This is the large cover on the carer's side of a transfer machine's column. It hides frame, battery and drives, and comes off for service.

x runs from the centre plane, y rearward, z from the floor. The frame's front edge stays just behind y 58, z 440; y 132, z 640; and y 242, z 800. M4 pillars on both sides end at x 113 (y 167, z 476) and x 111 (y 199, z 644). The head cover's edge runs through y 314, z 656 and y 272, z 724 to y 258, z 800, then straight up; its top is near z 848. Below it, the rear cover's front face curves through y 154, z 290; y 200, z 509; and y 313, z 655. A lower cover tucks up inside the front hem to z 382.

Up to z 294, fixed trims stand at x 119. On the right, a control panel fills z 490 to 628 behind a front edge that slants from y 98 to y 151. Its leads must stay plugged in when the cover comes off. Wiped daily; 500 a year.

A large, open skin at 500 a year suits vacuum-formed ABS: the tool is cheap, and the sheet wipes clean. The wall is 2.5 mm after forming. At mid-height, front and sides together measure about 460 mm over a tool 233 mm wide, so the sheet thins to about half and must start at 5 mm.

In side view the front is an arc of 914 mm radius, which follows the frame's front edge. It is crowned by 7 mm across its width, because a flat sheet would drum. The sides open rearward by 3° so that the part leaves its tool, and their inside rests on the pillars' ends. Front corners of 28 mm and a top edge of 16 mm keep the sheet from thinning further there.

After forming, a router cuts the hem, the seams 1.5 mm from the head cover and the rear cover, and four 4.5 mm screw holes. On the right it cuts a notch round the panel that is open to the rear. The cover can therefore slide off forward while panel and leads stay on the frame. At its lowest rear corner it is 117 mm from the centre, 2 mm inside the trims.

CAD program (FreeCAD, mm):

```python
"""Front cover."""

import math
import FreeCAD as App
import Part
from FreeCAD import Vector


def step(point, length, angle):
    """The point that lies length away from point, at angle."""
    return (point[0] + length * math.cos(math.radians(angle)), point[1] + length * math.sin(math.radians(angle)))


def tan(angle):
    return math.tan(math.radians(angle))


CLEAR = {3: 3.4, 4: 4.5, 5: 5.5, 6: 6.6, 8: 9, 10: 11}
ARC_CENTRE, ARC_R = (928, 235), 914
SKIN_HALF, SKIN_DRAFT, SKIN_CROWN, SKIN_CORNER, SKIN_EDGE, SKIN_TOP = 110, 3, 7, 28, 16, 846
COVER_WALL = 2.5
HEM_Z, SEAM_Y = 367, 256
FRONT_HEM = ((60, HEM_Z), (111, 339), (152, 290))
FRONT_BACK = ((199, 510), (312, 656))
FRONT_SEAM = ((270, 724), (SEAM_Y, 800))
FRONT_PILLARS = [(17, 17.6), (15, 29.3)]
PANEL_NOTCH = [(96, 488, 10), (310, 488, 0), (310, 630, 0), (150, 630, 10)]
PLATE_X, PLATE_T = 92, 4


def arc(a, b, c):
    """An edge from a through b to c."""
    return Part.Arc(a, b, c).toShape()


def side(x, points):
    """Points (y, z) of the side view, at x."""
    return [Vector(x, p[0], p[1]) for p in points]


def rounded(corners, length):
    """A prism from x = 0, with corners (y, z, radius) in the side view."""
    points = side(0, corners)
    body = Part.Face(Part.makePolygon(points + points[:1])).extrude(Vector(length, 0, 0))
    for y, z, radius in corners:
        if radius:
            middle = Vector(length / 2, y, z)
            edges = [e for e in body.Edges if e.CenterOfMass.distanceToPoint(middle) < 0.01]
            body = body.makeFillet(radius, edges)
    return body


def bore(at, along, d, depth):
    """A drill's way, from at."""
    return Part.makeCylinder(d / 2, depth, at, along)


def crescent(inset):
    """The column's crowned front and drafted sides, or what lies inset under them."""
    slope, deep, start = tan(SKIN_DRAFT), 330, 3
    front, half = ARC_CENTRE[0] - ARC_R + inset, SKIN_HALF - inset * (1 - slope)
    z, radius = ARC_CENTRE[1], SKIN_CORNER - inset
    crown_r = (half ** 2 + SKIN_CROWN ** 2) / (2 * SKIN_CROWN)
    crown_centre = Vector(0, front + crown_r, z)

    # The corner's arc touches the drafted side and the crown
    draft = math.radians(SKIN_DRAFT)
    along = Vector(math.sin(draft), math.cos(draft), 0)
    inward = Vector(-math.cos(draft), math.sin(draft), 0)
    centre = Vector(half, front + SKIN_CROWN, z) + inward * radius
    offset = centre - crown_centre
    b = offset.dot(along)
    centre = centre + along * (-b - math.sqrt(b ** 2 - offset.dot(offset) + (crown_r - radius) ** 2))
    outward = (centre - crown_centre).normalize()
    on_side = centre - inward * radius
    on_crown = centre + outward * radius
    between = centre + (outward - inward).normalize() * radius
    back = Vector(half + deep * slope, front + SKIN_CROWN + deep, z)

    def other(p):
        return Vector(-p.x, p.y, p.z)

    section = Part.Face(Part.Wire([
        arc(other(on_crown), Vector(0, front, z), on_crown),
        arc(on_crown, between, on_side),
        Part.LineSegment(on_side, back).toShape(),
        Part.LineSegment(back, other(back)).toShape(),
        Part.LineSegment(other(back), other(on_side)).toShape(),
        arc(other(on_side), other(between), other(on_crown)),
    ]))
    base, axis = Vector(0, *ARC_CENTRE), Vector(-1, 0, 0)
    section.rotate(base, axis, -start)
    return section.revolve(base, axis, 55 + start)


def front_body(inset=0):
    above = Part.makeBox(600, 1200, 400, Vector(-300, -100, SKIN_TOP - inset))
    body = crescent(inset).cut(above).Solids[0]
    top = max(body.Faces, key=lambda f: f.CenterOfMass.z)
    edges = sorted(top.Edges, key=lambda e: e.CenterOfMass.y)[:5]
    return body.makeFillet(SKIN_EDGE - inset, edges)


def pillar_at(length, angle):
    """Where a pillar of that length on the side plate meets the inside of a cover."""
    hexagon = 4
    depth = (PLATE_X + PLATE_T + length - SKIN_HALF + COVER_WALL) / tan(SKIN_DRAFT) + SKIN_CROWN + hexagon
    return step(ARC_CENTRE, ARC_R - depth, 180 - angle)


FRONT_SCREWS = [pillar_at(*p) for p in FRONT_PILLARS]


def front_outline():
    """What this cover takes of the column's side view, right through the column."""
    x = -1.5 * SKIN_HALF
    hem = arc(*side(x, FRONT_HEM))
    back = arc(*side(x, (FRONT_HEM[-1],) + FRONT_BACK))
    seam = arc(*side(x, (FRONT_BACK[-1],) + FRONT_SEAM))
    rest = Part.makePolygon(side(x, [
        FRONT_SEAM[-1], (SEAM_Y, SKIN_TOP + 20), (0, SKIN_TOP + 20), (0, HEM_Z), FRONT_HEM[0],
    ]))
    outline = Part.Face(Part.Wire([hem, back, seam] + rest.Edges))
    return outline.extrude(Vector(3 * SKIN_HALF, 0, 0))


cover = front_body().common(front_outline())
cover = cover.cut(front_body(COVER_WALL))
cover = cover.cut(rounded(PANEL_NOTCH, 1.5 * SKIN_HALF))
for p in FRONT_SCREWS:
    cover = cover.cut(bore(Vector(-2 * SKIN_HALF, *p), Vector(1, 0, 0), CLEAR[4], 4 * SKIN_HALF))

result = cover
Part.show(result)
```
